The hood over the robot's batteries and pumps is open at its front end. Close it.

The hood's sheets are 2 mm steel and all end in one upright plane. In that plane, measured from the top edge of the bulkhead behind, the hood is 556 mm wide up to 38 mm. From there each side slopes in by 70 mm while rising 37 mm, and the top is flat. The bulkhead's front face lies in the same plane. A fixed nose cover begins 3 mm ahead of it. For service, two people raise the hood 80 mm and draw it off forwards.

It keeps out rain and stiffens the hood's end when someone grabs it there. 200 a year.

One flat plate, welded to the ends of the hood's sheets, both closes the opening and holds the hood's section in shape. It repeats the outline given: 556 mm wide below, 416 mm at the top.

The lower edge hangs 10 mm below the bulkhead's top edge. Rain that runs down the plate therefore drips in front of the bulkhead and not onto the joint. As the plate lies ahead of the bulkhead, the lip doesn't hinder lifting.

The same 2 mm DC01 as the other sheets welds to them without a step in thickness, and leaves 1 mm to the nose cover. The plate is laser-cut with no bends or holes, and is coated with the hood after welding.

The part in CadQuery (millimetres):

```python
"""Hood front. y counts up from the floor: the bulkhead's top edge lies at y = 373.3. The hood's sheets end at z = 0, and z points forwards."""

import math
import cadquery as cq

FRONT_X = 1648
BODY_Y = 276
CROWN_X, CROWN_Z, CROWN_R = 700, 638, 1830  # the hood's lower edge runs level to here, then on this radius
HOOD_T = 2
BAND_H, SLOPE_RISE, SLOPE_RUN = 38, 37, 70
HOOD_TOP_Y = BODY_Y + HOOD_T - SLOPE_RUN


def crown(x):
    """Height of the hood's lower edge."""
    return CROWN_Z - CROWN_R + math.sqrt(CROWN_R ** 2 - max(x - CROWN_X, 0) ** 2)


HOOD_TOP = BAND_H + SLOPE_RISE

low, half = crown(FRONT_X), BODY_Y + HOOD_T
front = (
    cq.Workplane("XY")
    .polyline([
        (-half, low - 10),
        (half, low - 10),
        (half, low + BAND_H),
        (HOOD_TOP_Y, low + HOOD_TOP),
        (-HOOD_TOP_Y, low + HOOD_TOP),
        (-half, low + BAND_H),
    ])
    .close()
    .extrude(HOOD_T)
)

result = front
```
